Left wall of a ball feeder hung behind a table tennis table; 1,000 a year, dusty hall. Coordinates (back, up) in mm from the table's edge and playing surface; inner face 25.2 from the centre plane.

- Tongue, M4: (16,−12), (86,−12)
- Feeder, M4: (23,−185), (41,−263), (133,−263), (186,−251)
- Leg, M5 from outside: (9,−93), (9,−123)
- Lid, M3: (7.5,−35), (7.5,−220)
- Belt cover, M3 from outside: (118.1,−183.5), (129.8,−233.1)
- Index switch, M2: (94,−228)
- Rotor bush flange, 12 across: (87,−217)
- Stirrer bush, 8 outside, carried here: (176,−196)
- Nine-pole socket: (27,−108), screws 25 apart vertically
- M12 power socket: (27,−145)
- 7 mm grommet: (18,−205); 3 mm cord: (16.5,−28.5)
- Net arm, bearing at 243 back: M5 pivot and stop, 50 and 91.8 from centre, 235 and 235.5 down; twist 5 N m
- Trough cloth: rises outward at 10.8° from height −165, between 98 and 215 back

The plate has to be a wall, a hinge for the net and a support for cloth. One blank of 2 mm aluminium 5052-H32, laser cut and folded outward twice, does all three without joints.

The rear flange is 64 mm high at its root. Through the pivot hole about 58 mm remain, so the arm's twist gives 3 x 5,000 / (58 x 2²) = 65 N/mm² of shear, which this alloy carries. Its upper outer corner is cut off at a slant, since nothing bolts there.

The shelf follows the cloth's 10.8° and is 26 mm wide beyond its bend, enough for a strip of tape.

Leg and belt cover are screwed on from outside when the inside is shut, so their holes, 6.4 and 4.2 mm, take clinch nuts. The stirrer bush needs a true seat: 7.95 mm, reamed, for a press fit. The rotor's bush sits elsewhere, so its flange only gets a 12.5 mm clearance hole. Tumbling breaks the edges before masked powder coating.

The model, in OpenSCAD:

```openscad
/* Left side plate. X runs back from the table's edge, Y up from the playing surface; the inner face is z = 0, and Z points to the centre plane. */

$fn = 96;
eps = 0.01;

TABLE = 275;  // playing surface above the lowest point; the table's end is x = 0
SHEET = 2;
TUBE_Y = 55;
GROMMET_HOLE = 7;
INNER = 25.2;  // half the room between the side plates
OUTER = INNER + SHEET;
TONGUE_BACK = 94;
TONGUE_SCREWS = [[16, -12], [86, -12]];
POCKET_OUT = 32;
ROTOR_AT = [TUBE_Y + POCKET_OUT, -217];
MOUTH_Z = -165;
MOUTH_BACK = 215;
STIRRER_AT = [176, -196];
BELT_ANGLE = atan2(STIRRER_AT[1] - ROTOR_AT[1], STIRRER_AT[0] - ROTOR_AT[0]);
HOUSING_BOLTS = [[23, -185], [41, -263], [133, -263], [186, -251]];
BUSH_HOLE = 12.5;
BUSH_SEAT = 7.95;
CUP_EAR = 5.5;
BELT_CUP_D = 40;
BELT_CUP_EARS = [for (s = [1, -1]) [38, s * (BELT_CUP_D / 2 + CUP_EAR)]];
INDEX_AT = ROTOR_AT - [0, 11];
INDEX_SCREW = INDEX_AT + [7, 0];
LID_SCREWS = [[7.5, -35], [7.5, -220]];
CONTROL_SOCKET = [27, -108];
POWER_SOCKET = [27, -145];
GROMMET_AT = [18, -205];
D_SHELL_E = [30.8, 25, 16.4];  // IEC 60807 sizes: flange, screw pitch, shell
LEG_SCREWS = [[9, -93], [9, -123]];
NET_Y = 250;
POLE_D = 14;
ARM_PIVOT = [50, -235];
ARM_RISE = 16;
ARM_L = 728;
STOP_D = 10;
STOP_OUT = 40;
WING_FLANGE = [101, -248, -184];  // reach, foot and top of the side plate's hinge flange
SHELF_W = 26;
CORD_D = 3;
CORD_HOLE = [16.5, -28.5];

function turned(point, angle, about = [0, 0]) =
    about + [point[0] * cos(angle) - point[1] * sin(angle),
             point[0] * sin(angle) + point[1] * cos(angle)];

BELT_CUP_SCREWS = [for (ear = BELT_CUP_EARS) turned(ear, BELT_ANGLE, ROTOR_AT)];
STOP_OFF = (POLE_D + STOP_D) / 2;
ARM_STOP = turned([STOP_OUT, -STOP_OFF], ARM_RISE, ARM_PIVOT);
BAR_AT = turned([ARM_L, 0], ARM_RISE, ARM_PIVOT);
POLE_FRONT = NET_Y - POLE_D / 2;
RIM_AT = [OUTER + SHEET, MOUTH_Z - 2 * SHEET];  // the axis of the shelf's bend
RIM_TO_BAR = BAR_AT - RIM_AT;
TROUGH_SLOPE = atan2(RIM_TO_BAR[1], RIM_TO_BAR[0]) + asin((POLE_D / 2 - 2 * SHEET) / norm(RIM_TO_BAR));

// The arc that rounds corner p between its neighbours a and b.
function rounded(a, p, b, radius) =
    let (
        u = (a - p) / norm(a - p),
        v = (b - p) / norm(b - p),
        half = acos(u * v) / 2,
        centre = p + (u + v) / norm(u + v) * radius / sin(half),
        first = p + u * radius / tan(half) - centre,
        sweep = sign(cross(v, u)) * (180 - 2 * half),
        steps = ceil($fn * abs(sweep) / 360)
    )
    [for (i = [0 : steps]) turned(first, sweep * i / steps, centre)];

// A polygon; the corners listed are rounded.
module outline(points, radius, corners) {
    n = len(points);
    polygon([
        for (k = [0 : n - 1])
            each len(search(k, corners)) > 0
                ? rounded(points[(k + n - 1) % n], points[k], points[(k + 1) % n], radius)
                : [points[k]]
    ]);
}

module holes(places, d) {
    for (p = places) translate(p) circle(d = d);
}

// A bend down from the sheet's edge, which runs along x from the origin; the children are the outline of the flange beyond.
module fold(length, angle) {
    steps = ceil($fn * angle / 360);
    arc = [for (i = [0 : steps]) [sin(angle * i / steps), cos(angle * i / steps)]];
    lap = eps * [cos(angle), -sin(angle)];
    translate([0, 0, -SHEET]) {
        rotate([90, 0, 90])
            linear_extrude(length)
                polygon([
                    [-eps, 2 * SHEET],
                    for (p = arc) 2 * SHEET * p,
                    2 * SHEET * arc[steps] + lap,
                    SHEET * arc[steps] + lap,
                    for (i = [steps : -1 : 0]) SHEET * arc[i],
                    [-eps, SHEET]
                ]);
        rotate([-angle, 0, 0])
            translate([0, 0, SHEET])
                linear_extrude(SHEET) children();
    }
}

reach = WING_FLANGE[0];
foot = WING_FLANGE[1];
top = WING_FLANGE[2];
tail = POLE_FRONT - 2 * SHEET;
low = -TABLE;
rim = RIM_AT[1];
shelf_front = TONGUE_BACK + 4;
root = OUTER + SHEET;
socket_screws = [for (s = [1, -1]) CONTROL_SOCKET + [0, s * D_SHELL_E[1] / 2]];

module plate() {
    difference() {
        outline([
            [0, -0.5], [TONGUE_BACK, -0.5], [TONGUE_BACK, rim], [MOUTH_BACK + 6, rim],
            [tail - 8, top], [tail, top], [tail, foot], [tail - 8, foot],
            [140, low], [34, low], [0, -236]
        ], 3, [0, 1, 2, 3, 4, 7, 8, 9, 10]);
        holes([ROTOR_AT], BUSH_HOLE);
        holes([STIRRER_AT], BUSH_SEAT);
        holes([CORD_HOLE], CORD_D + 0.5);
        holes(concat(TONGUE_SCREWS, HOUSING_BOLTS), 4.3);
        holes(LEG_SCREWS, 6.4);  // clinch nuts
        holes(concat(LID_SCREWS, socket_screws), 3.4);
        holes(BELT_CUP_SCREWS, 4.2);  // clinch nuts
        translate(CONTROL_SOCKET)
            offset(r = 2) square([11.4 - 4, D_SHELL_E[2] + 2.4 - 4], center = true);
        holes([GROMMET_AT], GROMMET_HOLE);
        holes([POWER_SOCKET], 12.2);
        holes([INDEX_SCREW], 2);
    }
}

module wing_flange() {
    difference() {
        outline([
            [0, 0], [top - foot, 0], [top - foot, reach - root],
            [top - foot - 24, reach - root], [0, 20]
        ], 4, [2, 3, 4]);
        holes([for (p = [ARM_PIVOT, ARM_STOP]) [top - p[1], p[0] - root]], 5.3);
    }
}

module shelf() {
    width = MOUTH_BACK - shelf_front;
    outline([[0, 0], [width, 0], [width, SHELF_W], [0, SHELF_W]], 4, [2, 3]);
}

union() {
    translate([0, 0, -SHEET]) linear_extrude(SHEET) plate();
    translate([tail, top, -SHEET]) rotate(-90)
        fold(top - foot, 90) wing_flange();
    translate([shelf_front, rim, -SHEET])
        fold(MOUTH_BACK - shelf_front, 90 - TROUGH_SLOPE) shelf();
}
```
